Needed: the base of a robot hand, 50 a year, joining its palm frame to a ring on the arm and holding the cable inlet. Heights count from the arm's face; +y is the back of the hand.

- Ring: 37.96 mm outside, 32.4 mm inside, flat rim at 7 mm. It has 90° cone seats at 0, 45, 135 and 180° from +x, 3.6 mm high, for M4 × 5 cone-point screws in the flange. These must draw the flange down onto the rim.
- Frame: two feet, 6 × 22 mm, centred at x = ±10, standing at 10 mm. M3 threads at (±10, ±7.75) and 2 mm dowels at (±10, 0).
- Inlet: M8 × 0.5 thread, 4.5 mm long, pointing to +y at height 11.8 mm, tightened by a box spanner 15 mm across; wires lead inward.
- Palm covers begin at 17.1 mm.
- Load: 40 N sideways at 200 mm. Dry, indoors.

Two seats face each other here: the ring's rim at 7 mm and the frame's feet at 10 mm. A 3 mm web fills that distance, and the M3 screws pass it from below.

The piece is turned from 6061, with bore, seat and collar in one chucking. The 38 mm bore slips over the ring. The neck ends 0.2 mm above the arm's face, so the web alone seats. A 45 mm neck leaves 3.5 mm of wall, five turns of M4 thread. The screws sit at 3.7 mm, 0.1 mm above their seats, and so pull the flange down.

Above the web, a 34.2 mm well takes the feet, whose corners reach a radius of 17.03 mm. A 50 mm collar gives the inlet metal to screw into. Its flat seat is 15 mm wide for the spanner, and the drilled hole opens into the well for the wires. The top tapers to 39 mm at 17 mm, just under the covers.

The model, in build123d:

```python
"""Wrist flange. Slips over the ring; four cone-point screws in its neck clock it and draw its web down on the ring's rim."""

from build123d import *

PIN_SEAT = 1.995
LEAD_IN, EYE_LEAD, BORE_LEAD = 0.3, 0.2, 0.5
M3_CLEAR = 3.4
NECK_D, NECK_H, COLLAR_D, COLLAR_TOP, CONE_D, WRIST_H = 45, 7, 50, 11, 39, 17
PILOT_D, WEB_Z, WEB_T, WELL_D, WEB_HOLE = 38, 7, 3, 34.2, 10
NECK_LIFT = 0.2  # the web seats on the ring's rim, so the neck stays this far off the arm's face
SET_ANGLES = (0, 45, 135, 180)
SET_Z = 3.7
SET_D = 4
SET_L = 5
INLET_Y, INLET_Z, INLET_SEAT_D = 21, 11.8, 15  # supply and bus come in at the back of the collar; the seat takes a box spanner
INLET_D = 8
INLET_PITCH = 0.5
INLET_THREAD = 5.4
INLET_DRILL = 6.4
WEB_TOP = WEB_Z + WEB_T
LEG_X = 10
FOOT_SCREW_Y = 7.75
BOTTOM = (Align.CENTER, Align.CENTER, Align.MIN)
TOP = (Align.CENTER, Align.CENTER, Align.MAX)


def turning(*points):
    """A solid of revolution about z from (radius, z) points."""
    return Solid.revolve(Face(Wire.make_polygon([(r, 0, z) for r, z in points])), 360, Axis.Z)


def bore(place, d, length, lead=LEAD_IN, both=True):
    """A through hole along z of a place, evenly about it, with a lead-in at its lower end or at both."""
    r, h = d / 2, length / 2
    upper = [(r, h - lead), (r + lead, h)] if both else [(r, h)]
    add(place * turning((0, -h), (r + lead, -h), (r, lead - h), *upper, (0, h)), mode=Mode.SUBTRACT)


def blind(place, d, depth, drill_d=None, drill_depth=None):
    """A hole into -z of a place that ends in the drill's point; a thread stands at its major diameter over its tap drill."""
    r, end = (drill_d or d) / 2, drill_depth or depth
    thread = [(d / 2, -depth), (r, -depth)] if drill_d else []
    add(place * turning((0, 0), (d / 2, 0), *thread, (r, -end), (0, -end - 0.36 * r)), mode=Mode.SUBTRACT)


def along_y(x, y, z):
    """A place whose z points to the back of the hand."""
    return Pos(x, y, z) * Rot(-90, 0, 0)


def peg(x, z, d, y0, y1, mode=Mode.ADD):
    add(along_y(x, y0, z) * Solid.make_cylinder(d / 2, y1 - y0), mode=mode)


SET_SCREWS = [Rot(0, 0, angle) * Pos(NECK_D / 2, 0, SET_Z) * Rot(0, 90, 0) for angle in SET_ANGLES]
INLET = along_y(0, INLET_Y, INLET_Z)
FOOT_SCREWS = [(side * LEG_X, end * FOOT_SCREW_Y) for side in (-1, 1) for end in (-1, 1)]
FOOT_DOWELS = [(side * LEG_X, 0) for side in (-1, 1)]

c, hole, foot = BORE_LEAD, WEB_HOLE / 2, NECK_LIFT
with BuildPart() as flange:
    with BuildSketch(Plane.XZ):
        with BuildLine():
            Polyline((PILOT_D / 2 + c, foot), (NECK_D / 2 - LEAD_IN, foot), (NECK_D / 2, foot + LEAD_IN), (NECK_D / 2, NECK_H), (COLLAR_D / 2 - LEAD_IN, NECK_H),
                     (COLLAR_D / 2, NECK_H + LEAD_IN), (COLLAR_D / 2, COLLAR_TOP), (CONE_D / 2, WRIST_H), (WELL_D / 2 + c, WRIST_H), (WELL_D / 2, WRIST_H - c),
                     (WELL_D / 2, WEB_TOP), (hole, WEB_TOP), (hole, WEB_Z), (PILOT_D / 2, WEB_Z), (PILOT_D / 2, foot + c), close=True)
        make_face()
    revolve(axis=Axis.Z)
    with Locations(*SET_SCREWS):
        Cylinder(SET_D / 2, SET_L, align=TOP, mode=Mode.SUBTRACT)
    peg(0, INLET_Z, INLET_SEAT_D, INLET_Y, COLLAR_D, Mode.SUBTRACT)
    blind(INLET, INLET_D, INLET_THREAD, INLET_D - INLET_PITCH, INLET_DRILL)
    with Locations(*[(*spot, WEB_Z) for spot in FOOT_SCREWS]):
        Cylinder(M3_CLEAR / 2, WEB_T, align=BOTTOM, mode=Mode.SUBTRACT)
    for spot in FOOT_DOWELS:
        bore(Pos(*spot, WEB_Z + WEB_T / 2) * Rot(180, 0, 0), PIN_SEAT, WEB_T, EYE_LEAD, both=False)

result = flange.part
```
